When plant air fails, staff swing a worm into mesh with an arm on the gearbox's side. This pin locks the arm at either end of its swing.

All distances run outward from the housing's side face:
- **Housing:** two 5.3 mm holes, 4.2 mm deep.
- **Arm:** 7 mm bore from 1.6 to 14 mm, then a 4.1 mm hole to its outer face at 16 mm.
- **Knob:** rests on that outer face; M4 hole, 6.2 mm deep.
- **Spring:** 5.3 mm inside, 6.5 mm outside, pressing against the bore's end at 14 mm. It is 10 mm long when locked and solid at 4.2 mm.

The worm's tooth forces, about 770 and 510 N, act 2.3 mm off the arm's pivot. The pin sits 19.1 mm from it, so it takes 1,280 × 2.3 / 19.1 = 154 N sideways. The room is hosed down. We need 3,000 a year.

Every section is round, so the pin is turned from bright bar. 303 stainless cuts freely and stands the hosing.

The 5 mm nose enters the housing by 3.5 mm. That is 0.7 mm short of the hole's floor, so the knob on the arm sets the depth. The side load acts 3.35 mm from the arm's bore, so no 5 mm section sees more than 154 N × 3.35 mm / 12.3 mm³ = 42 MPa, which is low for this steel.

Behind the nose, a 6.9 mm collar slides in the 7 mm bore and carries the spring on its back. The 5 mm length inside the spring is 6 mm long, and it meets the bore's end after 4 mm of pull. The nose is then 0.5 mm clear of the housing, and the spring still has 6 mm of room against 4.2 mm solid.

The last 11 mm is 4 mm thick. The arm's small hole guides it, and its M4 end reaches 5 mm into the knob.

The part in CadQuery (millimetres):

```python
"""Lock pin."""

import cadquery as cq

LOCK_D = 7
LOCK_NOSE = 5
LOCK_IN = 3.5
LOCK_PULL = 4
LOCK_ROOM = 14
LOCK_PIN_STEPS = [-LOCK_IN, (LOCK_NOSE, 0.4), (LOCK_D - 0.1, 4), (5, LOCK_ROOM - LOCK_PULL), (4, 21)]


def contour(steps, edge=0.4):
    """Radius and height along a shaft, from its start and the diameter and end of each step; outer corners are chamfered."""
    points, z, sizes = [], steps[0], [0, *(d for d, _ in steps[1:]), 0]
    for (d, end), before, after in zip(steps[1:], sizes, sizes[2:]):
        points += [(d / 2 - edge, z), (d / 2, z + edge)] if d > before else [(d / 2, z)]
        points += [(d / 2, end - edge), (d / 2 - edge, end)] if d > after else [(d / 2, end)]
        z = end
    return [(0, steps[0]), *points, (0, z)]


points = contour(LOCK_PIN_STEPS, 0.3)

result = cq.Workplane("XZ").polyline(points).close().revolve(360, (0, 0), (0, 1))
```
